The lid closes a plug-in battery for good; nobody should open it afterwards. It also has to keep the parts inside in their places.

Measure from the middle of the pack's lower front edge, in millimetres, y rearward, z up. The ABS case is 30 x 62 outside, with walls 1.1 thick and a rim at z 18. Its front wall is notched for a power socket, 10 wide at x 3, and a charging socket, 8 wide at x −7.8. The bay that the pack slides into has its roof at z 19.2.

Inside, a charger board of 27.4 x 20 lies loose on posts with its top at z 14.8 and its front edge at y 1.3. The power socket is soldered on top of it, from y 0.2 to 6.2, and reaches up to z 18. The board's charge lamp, at (−9.3, 19.8), must be seen from outside. The cell lies under the board and runs back to y 53.7; both give off heat. A springy latch in the case's floor, 12 wide, ends at y 59.6; near its end its top rests at z 1.1, and it may rise by about 3 mm at most. Output is 100,000 packs a year.

Welding with ultrasound closes the pack without screws or glue, so the lid is ABS like the case. It is a moulded plate, 1 mm thick, which leaves 0.2 mm under the bay's roof. Its top edges are chamfered to slide in easily.

The weld melts a ridge that runs round the underside, interrupted at the two sockets. It is 0.45 mm wide at its root and 0.35 mm high, with both sides sloped 25° from the vertical. It starts 0.325 mm in from the lid's edge, so that it stands on the middle of the case's rim. The model shows the lid as moulded, with the ridge whole, because a mould cut from the welded shape would give lids with nothing to weld. It lies at its height after the weld, so in the model the ridge reaches 0.35 mm into the case's rim. Short ribs, 1.2 mm deep, drop inside the walls and place the lid before the weld.

Posts do the holding. Two end 0.05 mm above the charger board, near its rear edge, and keep that end on its supports. The front end is kept down by the power socket, which reaches up to z 18, the height of the lid's underside. With no gap between these two, a socket slightly too high would take the welding pressure. So the underside has a pocket over the socket, 0.2 mm deep, 10.4 mm wide and from the front edge to y 6.4. It leaves the lid 0.8 mm thick there, and lets the socket rise by 0.2 mm before the lid stops it. A third post reaches down to z 4.1 over the latch's end and stops it after 3 mm. A 2.5 mm hole shows the charge lamp, and five slots of 16 x 1.5 mm over the cell let heat out.

The model, in CadQuery:

```python
"""Battery lid."""

import math
import cadquery as cq

WALL = 1  # ABS shells
PLAY, STACK = 0.2, 0.4  # clearance between two moulded pieces, and across a stack of them
PACK_L = 62
PACK_W = 30
PACK_H = 19
PACK_WALL = 1.1
PACK_CORNER = 2
LATCH_TIP = 59.6
LATCH_STOP_Z = 4.1
CHARGER_L = 20
CHARGER_T = 0.8
CHARGER_Z = 14
CHARGE_LAMP, CHARGE_WINDOW_D = (-9.3, 8.5), 2.5  # on the charger board
POWER_X = 3
POWER_W = 10
POWER_L = 6
USB_X = -7.8
USB_FLARE = (8, 0.6, 2.95)


def lean(height, angle):
    return abs(height) * math.tan(math.radians(angle))


def post(d, z0, z1, places, draft=0.75):
    """Round posts, d across at z0, that narrow down to z1."""
    cone = cq.Solid.makeCone(d / 2 - lean(z1 - z0, draft), d / 2, z0 - z1)
    return cq.Workplane("XY", origin=(0, 0, z1)).pushPoints(places).eachpoint(lambda loc: cone.moved(loc))


def rounded_block(width, length, z0, z1, draft, corner):
    """A block with round corners in the middle of the pack, width x length at z0, that narrows toward z1."""
    inset = lean(z1 - z0, draft)
    base = cq.Sketch().rect(width, length).vertices().fillet(corner)
    end = cq.Sketch().rect(width - 2 * inset, length - 2 * inset).vertices().fillet(corner - inset)
    return (
        cq.Workplane("XY", origin=(0, PACK_L / 2, z0))
        .placeSketch(base, end.moved(cq.Location(cq.Vector(0, 0, z1 - z0))))
        .loft(ruled=True)
    )


CASE_H = PACK_H - WALL
CHARGER_Y = PACK_WALL + PLAY + CHARGER_L / 2
DIRECTOR_W, DIRECTOR_H = 0.45, 0.35  # the ridge under the lid that the weld melts down


def lid_plate():
    lip = PACK_W / 2 - 1.5 * PACK_WALL - 0.1
    under = cq.Workplane("XY", origin=(0, 0, CASE_H))
    side_ribs = (
        under.pushPoints([(side * lip, y) for side in (-1, 1) for y in (32, 52)])  # these locate it
        .rect(PACK_WALL, 12)
        .extrude(-1.2)
    )
    end_ribs = (
        cq.Workplane("XY", origin=(0, 0, CASE_H))
        .pushPoints([(-9, PACK_L - 1.5 * PACK_WALL - 0.1), (9, PACK_L - 1.5 * PACK_WALL - 0.1), (11, 1.5 * PACK_WALL + 0.1)])
        .rect(2.4, PACK_WALL)
        .extrude(-1.2)
    )
    lamp = (
        cq.Workplane("XY", origin=(CHARGE_LAMP[0], CHARGER_Y + CHARGE_LAMP[1], CASE_H))  # the charge lamp shows here
        .circle(CHARGE_WINDOW_D / 2)
        .extrude(WALL)
    )
    vents = (
        cq.Workplane("XY", origin=(0, PACK_L / 2, CASE_H))
        .pushPoints([(0, 5 * k) for k in range(-1, 4)])
        .slot2D(16, 1.5)
        .extrude(WALL)
    )
    return (
        rounded_block(PACK_W, PACK_L, CASE_H, PACK_H, 2, PACK_CORNER)
        .faces(">Z")
        .edges()
        .chamfer(WALL / 2)
        .cut(lamp)
        .cut(vents)
        .union(side_ribs)
        .union(end_ribs)
        .union(post(1.8, CASE_H, CHARGER_Z + CHARGER_T + 0.05, [(side * (lip - 1), CHARGER_L - 2) for side in (-1, 1)]))  # these keep the board down
        .union(post(1.9, CASE_H, LATCH_STOP_Z, [(-3, LATCH_TIP - 2)]))
    )


def lid_ridge(inset, draft):
    """A ridge under the lid, all round but for the notch at the mouth of the charging socket."""
    outer, inner = [
        rounded_block(PACK_W - 2 * offset, PACK_L - 2 * offset, CASE_H, CASE_H - DIRECTOR_H, lean_in, PACK_CORNER - offset / 2)
        for offset, lean_in in ((inset, draft), (inset + DIRECTOR_W, -draft))
    ]
    sill = CHARGER_Z + CHARGER_T - STACK
    notch = (
        cq.Workplane("XY", origin=(USB_X, 0.5, sill))
        .rect(USB_FLARE[0] + 0.3, 3)
        .extrude(PACK_H - sill, taper=-0.5)
    )
    return outer.cut(inner).cut(notch)


def make_battery_lid():
    """As moulded: before the weld, the lid stands on its ridge, which runs along the middle of the case's rim."""
    # keeps the welding pressure off the power socket; open at the front edge
    pocket = (
        cq.Workplane("XY", origin=(POWER_X, 0, CASE_H - 1))
        .rect(POWER_W + 2 * PLAY, 2 * (POWER_L + 2 * PLAY))
        .extrude(1 + PLAY)
    )
    return lid_plate().union(lid_ridge((PACK_WALL - DIRECTOR_W) / 2, 25)).cut(pocket)


result = make_battery_lid()
```
